A robot's touch screen floats over a shallow well in its moulded cap. The stand joins the two. Datum: the robot's centre line and the well's floor, x toward the rear, mm.

- Four M4 pillars end under the 3 mm cap floor at (127, ±36) and (175, ±58). They must carry the load, not the plastic.
- The screen comes with a bracket whose rear face is at x 111.5. Its two M4 screws, 48 up and at y ±104, are driven from the front.
- Two raised pads, 6 high, lie in the well: one with air vents at x 58 to 106 within y ±72, and one with the speaker's slots and the hole for the screen's lead at x 146 to 190 within y ±43. Keep them open.
- Room: y ±144; the screen's back is 62 above the floor at x 113 and slopes down to 34 at x 177; at x 184 its chin hangs to 19 above the floor, and lower behind.
- A guest may push the screen with 100 N, 77 above the floor.
- One per robot, 2,000 a year.

A single bend does the job: a foot on the well's floor and an upright behind the bracket. I cut it from 3 mm S235, bend it on the brake and powder coat it, since it can be seen under the screen.

It is 224 mm wide, which brings the bracket's screws out to y ±104, where a driver reaches them from the front. The upright ends 56 mm up, below the screen's back. At the bend the push gives 100 × 77 / (224 × 3² / 6) = 23 MPa, so the steel is far from its limit and the screen feels firm.

The foot reaches back to x 184 and takes all four pillar screws through 4.5 mm holes. They clamp it onto the pillars through four steel sleeves, 6 × 4.3 × 3 mm, that stand in the cap's floor, so the push goes into the frame and not by way of the plastic. For them I ask the cap's designer to open its four holes from 4.5 to 6.2 mm. The bare floor wouldn't do: at 1.5 N m an M4 screw pulls about 1,900 N; on the 26 mm² of ABS over a pillar 7 mm across flats that is about 70 MPa, and ABS yields at about 40. The floor would creep and the screen work loose. Where a sleeve meets the foot, the same pull on 12 mm² makes about 155 MPa, and S235 yields at 235. A notch 92 mm wide, from x 142 to the rear edge, leaves the rear pad free; the upright stands 5.5 mm behind the front one.

Clinch nuts in the upright's rear face take the bracket's screws, as nobody could hold a loose nut there.

The part in FreeCAD (millimetres):

```python
"""Screen stand. Its foot stands on steel sleeves in the cap's floor, and is screwed through them to four pillars. z = 0 is the ground under the robot; the well's floor lies at z = 831."""

import math
import FreeCAD as App
import Part
from FreeCAD import Vector

SIDES = (-1, 1)
WELL_Z = 831
PLATE_T = 3
CLEAR = {3: 3.4, 4: 4.5, 5: 5.5, 6: 6.6}
CLINCH_D = 5.4
REAR_PILLARS = [(127, 36), (175, 58)]
STAND_X, STAND_Y, STAND_FOOT, STAND_TOP, STAND_NOTCH = 113, 112, 184, 887, (142, 46)
BRACKET_SCREW = (104, 879)


def both_sides(points):
    return [(x, side * y) for x, y in points for side in SIDES]


def bores(points, d, along, depth=12):
    """Cutters for holes at points of a plane, reaching to both sides of it."""
    return [Part.makeCylinder(d / 2, 2 * depth, point - along * depth, along) for point in points]


def opening(x0, x1, y0, y1, radius, z=0, depth=6):
    """A cutter for a window with round corners."""
    box = Part.makeBox(x1 - x0, y1 - y0, 2 * depth, Vector(x0, y0, z - depth))
    return box.makeFillet(radius, [e for e in box.Edges if e.BoundBox.ZLength > depth])


def bent(x, z, foot, top, t, start, end):
    """Sheet with its outer faces at x and z, bent at a radius of one thickness, from start to end along y."""
    def at(px, pz):
        return Vector(px, start, pz)

    cx, cz = x + 2 * t, z + 2 * t
    outer, inner = 2 * t * math.sqrt(0.5), t * math.sqrt(0.5)
    section = Part.Wire([
        Part.LineSegment(at(foot, z), at(cx, z)).toShape(),
        Part.Arc(at(cx, z), at(cx - outer, cz - outer), at(x, cz)).toShape(),
        Part.LineSegment(at(x, cz), at(x, top)).toShape(),
        Part.LineSegment(at(x, top), at(x + t, top)).toShape(),
        Part.LineSegment(at(x + t, top), at(x + t, cz)).toShape(),
        Part.Arc(at(x + t, cz), at(cx - inner, cz - inner), at(cx, z + t)).toShape(),
        Part.LineSegment(at(cx, z + t), at(foot, z + t)).toShape(),
        Part.LineSegment(at(foot, z + t), at(foot, z)).toShape(),
    ])
    return Part.Face(section).extrude(Vector(0, end - start, 0))


BRACKET_SCREWS = [(side * BRACKET_SCREW[0], BRACKET_SCREW[1]) for side in SIDES]

t = PLATE_T
part = bent(STAND_X - t / 2, WELL_Z, STAND_FOOT, STAND_TOP, t, -STAND_Y, STAND_Y)
part = part.cut([
    *bores([Vector(x, y, WELL_Z) for x, y in both_sides(REAR_PILLARS)], CLEAR[4], Vector(0, 0, 1), 4),
    opening(STAND_NOTCH[0], STAND_FOOT + 20, -STAND_NOTCH[1], STAND_NOTCH[1], 8, WELL_Z),
])
part = part.cut(bores([Vector(STAND_X, y, z) for y, z in BRACKET_SCREWS], CLINCH_D, Vector(1, 0, 0), 4))

result = part
Part.show(result)
```
